A plated hand tool gets laid on benches and concrete. A small coloured pad near the end of its jaw should touch first, so that the metal face does not rub.

- It is glued into a recess 2.8 mm deep, 14.2 x 5.2 mm at the floor, with 1 mm corners and walls that open outward by 3°.
- The middle 9 mm of the floor is a flat land. Beyond it, at each end, the floor drops 0.7 mm.
- It must stand 1.5 to 2.5 mm above the face.
- It carries its share of a 400 g tool, plus knocks.
- It may go in either way round.
- 50,000 a year.

Moulded ABS gives the colour with no painting, and it glues well. The pad is 14 x 5 mm, which leaves 0.1 mm a side for glue. At 4.8 mm high it stands 2 mm proud of a 2.8 mm recess.

A solid block would be thick enough to sink as it cools, so it is cored from below to walls and a top of 1.5 mm. The sides taper 1° to leave the mould, and the core 1.5°. Corners of 1.2 mm stay clear of the recess's 1 mm corners, and the top edge is rounded 0.8 mm against knocks.

The underside is flat and symmetrical. The gate goes under one end, where the recess is 0.7 mm deeper, so its stub touches nothing whichever way the pad is fitted.

The model, in FreeCAD:

```python
"""Short pad."""

import math

import FreeCAD as App
import Part
from FreeCAD import Vector

PADS = {"long": ((28.5, 26.3), 20, 6, 0), "short": ((63.5, 0), 14, 5, 90)}
PAD_TOP, PAD_R = 17, 1
PAD_FLOOR = 12.2
PAD_WALL = 1.5
PAD_H = PAD_TOP - PAD_FLOOR
kind = "short"


def tapered_block(length, width, corner_r, height, taper, top_r):
    """Drafted block with conical corners and a rounded top edge."""
    inset = height * math.tan(math.radians(taper))
    x, y = length / 2 - corner_r, width / 2 - corner_r

    # Two crossing trapezoidal prisms carry the flat sides
    a, b = length / 2, length / 2 - inset
    profile = Part.makePolygon([
        Vector(-a, -y, 0), Vector(a, -y, 0),
        Vector(b, -y, height), Vector(-b, -y, height), Vector(-a, -y, 0),
    ])
    along_x = Part.Face(profile).extrude(Vector(0, 2 * y, 0))

    a, b = width / 2, width / 2 - inset
    profile = Part.makePolygon([
        Vector(-x, -a, 0), Vector(-x, a, 0),
        Vector(-x, b, height), Vector(-x, -b, height), Vector(-x, -a, 0),
    ])
    along_y = Part.Face(profile).extrude(Vector(2 * x, 0, 0))

    # Quarter cones fill the corners
    corners = []
    for cx, cy, angle in ((x, y, 0), (-x, y, 90), (-x, -y, 180), (x, -y, 270)):
        centre = Vector(cx, cy, 0)
        corner = Part.makeCone(
            corner_r, corner_r - inset, height, centre, Vector(0, 0, 1), 90
        )
        corner.rotate(centre, Vector(0, 0, 1), angle)
        corners.append(corner)

    block = along_x.multiFuse([along_y] + corners).removeSplitter().Solids[0]
    top_edges = [e for e in block.Edges if e.BoundBox.ZMin > height - 0.01]
    return block.makeFillet(top_r, top_edges)


_, length, width, _ = PADS[kind]
pad = tapered_block(length, width, PAD_R + 0.2, PAD_H, 1, 0.8)
# Cored from below
core = tapered_block(
    length - 2 * PAD_WALL, width - 2 * PAD_WALL, 0.7, PAD_H - PAD_WALL, 1.5, 0.5
)

result = pad.cut(core)
Part.show(result)
```
